- 2,000 a year, one in the middle of each centrifuge lid. Through it the user sees whether the rotor has stopped; the clear view is to be at least 18 mm across.
- Datum: the seat on the underside of the lid shell, on the window's axis; z up.
- Lid shell: round hole, 26.2 mm at z = 0 and 26.4 mm at z = 4.5, where the outer surface crosses the axis. That surface rises to the rear by about 1 mm in 11. The seat around it is 30.6 mm across.
- Lid liner: a ring of 22 mm inside and 30 mm outside diameter faces the seat at z = -2 and is screwed up towards it.
- The outside is to lie within 1.5 mm of the lid's surface, so that it can be wiped.
- Load: a hand closing the lid may press on the window with 50 N.
- Wiped with 70% ethanol on both sides.

Shell and liner already leave a 2 mm gap around the hole, so the window carries a flange that they trap. It needs no glue or screw holes next to the clear area. The flange is 2 mm thick and 32 mm across, wider than both rings that hold it.

It is moulded in polycarbonate, which is clear and tough; its resistance to repeated ethanol wiping is to be tested.

From the flange the body rises 4.5 mm, level with the sloping lid at its centre; the flat top stands about 1.2 mm proud in front. Made solid, it would be 6.5 mm thick and would sink as it cooled, which distorts the view. A recess from below, 20 mm across, leaves a 3 mm pane and a side wall of about the same thickness.

With 50 N spread over the pane, the pressure is 50 / 314 = 0.16 MPa and the bending stress 1.27 x 0.16 x (10 / 3)² = 2.3 MPa, which is little for polycarbonate.

The body tapers from 26 to 25.8 mm for release, and has 0.1 mm of play a side at the seat.

The model, in build123d:

```python
"""Sight glass."""

from build123d import *

GLASS_D = 26


def turned(points, radius=0, rounded=()):
    """The outline (r, z) revolved about z, with the listed corners rounded."""
    with BuildPart() as body:
        with BuildSketch(Plane.XZ) as outline:
            Polygon(*points, align=None)
            if rounded:
                fillet([outline.vertices().sort_by_distance((*points[k], 0))[0] for k in rounded], radius)
        revolve(axis=Axis.Z)
    return body.part


r = GLASS_D / 2

result = turned([(0, 1.5), (r - 3, 1.5), (r - 2.8, -2), (r + 3, -2), (r + 2.9, 0), (r, 0), (r - 0.1, 4.5), (0, 4.5)], 0.6, (1, 6))
```
